Please draw the cover for the box that shields an air motor on a drum manipulator.

The box is bent from 2 mm sheet. Its open side faces sideways, with one long wall on top. It is 160 mm wide over the side walls and 280 mm long. One short end has a wall up to the rim; the other stands against the side of a gearbox, which reaches past the rim by 11 mm. Each side wall has two 3.3 mm pilot holes for 4.2 mm tapping screws. They lie 12 mm below the rim and 120 mm either side of the middle of the length.

The cover keeps out knocks and dripping water, carries no load, and comes off with a screwdriver when the motor needs service. It must not rattle. The air is that of a workshop, and the cover is painted. The run is 40 a year, so there will be no press tool.

With screws in the box's side walls, the cover needs flanges on the two long sides only. It is therefore a U: one laser-cut blank of 2 mm DC01 with two bends. The cover's short ends stay open, because a wall and the gearbox close the box there.

Inside, the U is 161 mm wide, 1 mm wider than the box. The paint on box and cover takes up about 0.3 mm in all, and the bends vary by a few tenths more, so a U just as wide as the box would jam. The screws draw the flanges against the walls, which keeps it from rattling. The flanges are 22 mm high outside. They lap 18 mm over the walls, and the upper one sheds drips past the rim. The cover's face stands 2 mm off the rim, so that the walls clear the inside of the bends. This leaves a 2 mm slit at the walled end.

Four 5 mm holes, 6 mm from the flange edges, meet the pilot holes. They clear the 4.2 mm screws, so each screw pulls the flange against the wall.

Soft DC01 bends cleanly at a 2 mm inside radius and takes paint well.

CAD program (CadQuery, mm):

```python
"""Motor box lid, drawn lying on its face: z = 0 is the outside of the face, the flanges point up, and the box's rim comes at z = 4."""

import cadquery as cq

SIDES = (-1, 1)
TAPPING_CLEAR = 5
SHEET = 2
MOTOR_BOX = (160, 280, 118)
LID_LIP = 18
LID_PLAY = 1  # on the width, for the paint and the spread of the bends; the screws draw the flanges in


def u_block(width, length, depth, radius):
    """A block standing on z = 0, with its two long bottom edges rounded."""
    return (
        cq.Workplane("XY")
        .box(width, length, depth, centered=(True, True, False))
        .edges("|Y and <Z")
        .fillet(radius)
    )


def lid_screws(size, depth):
    """Where the four screws of a lid cross the flanges of a box."""
    return [(s * (size[1] / 2 - 20), depth) for s in SIDES]


size = MOTOR_BOX
lip = LID_LIP
width = size[0] + LID_PLAY + 2 * SHEET
depth = lip + 2 * SHEET

inside = u_block(width - 2 * SHEET, size[1], depth, SHEET).translate((0, 0, SHEET))
screws = (
    cq.Workplane("YZ")
    .pushPoints(lid_screws(size, lip - 2))
    .circle(TAPPING_CLEAR / 2)
    .extrude(width, both=True)
)

cover = u_block(width, size[1], depth, 2 * SHEET).cut(inside).cut(screws)

result = cover
```
